Two uprights at the side of a robot's ball tower need tying together low down, where no cross member joins them. They are 25 mm square slotted bars with centre lines 206.5 mm apart, and their outer faces are flush. The robot's base ends 26 mm beyond the second upright's centre line. The slots are 6.5 mm wide and take M5 nuts at any height. Balls squeezed inside the tower try to spread the uprights; allow 200 N of pull in each tie. Two are used on each robot, one robot is built a year, and it is close to its mass limit.

The load is a straight pull between two flush faces, so a flat strip does the job. A bar between the uprights would also resist compression, but it weighs more and needs machined ends.

The strip is laser cut from 2 mm 5052-H32, 18 mm wide and 245 mm long. Two 5.5 mm holes, 206.5 mm apart, take M5 screws into the uprights' slots. At a hole the section is (18 − 5.5) × 2 = 25 mm², so 200 N gives 8 MPa. 

One end finishes level with the first upright's edge, 12.5 mm past the hole. The other runs 13.5 mm beyond the second upright, level with the end of the robot's base. All four corners are rounded to 4 mm, because hands reach past them.

The part in CadQuery (millimetres):

```python
"""Tower strap. x is measured from the robot's middle, so the first upright's centre line is at 112.5; the face on z = 0 lies against the uprights."""

import cadquery as cq

BAR = 25
HALF = BAR / 2
CLEAR = {3: 3.4, 4: 4.5, 5: 5.5, 6: 6.6}  # clearance holes, by thread
BASE_X = 345
FRONT_X, REAR_X = 112.5, 319  # posts
BRACKET_T = 2

STRAP_HOLES = [(FRONT_X, 0), (REAR_X, 0)]
thick = BRACKET_T
corner = 4

plate = (
    cq.Workplane("XY")
    .moveTo(FRONT_X - HALF, -9)
    .lineTo(BASE_X, -9)
    .lineTo(BASE_X, 9)
    .lineTo(FRONT_X - HALF, 9)
    .close()
    .extrude(thick)
    .edges("|Z")
    .fillet(corner)
)

result = (
    plate.cut(
        cq.Workplane("XY")
        .pushPoints(STRAP_HOLES)
        .circle(CLEAR[5] / 2)
        .extrude(thick)
    )
)
```
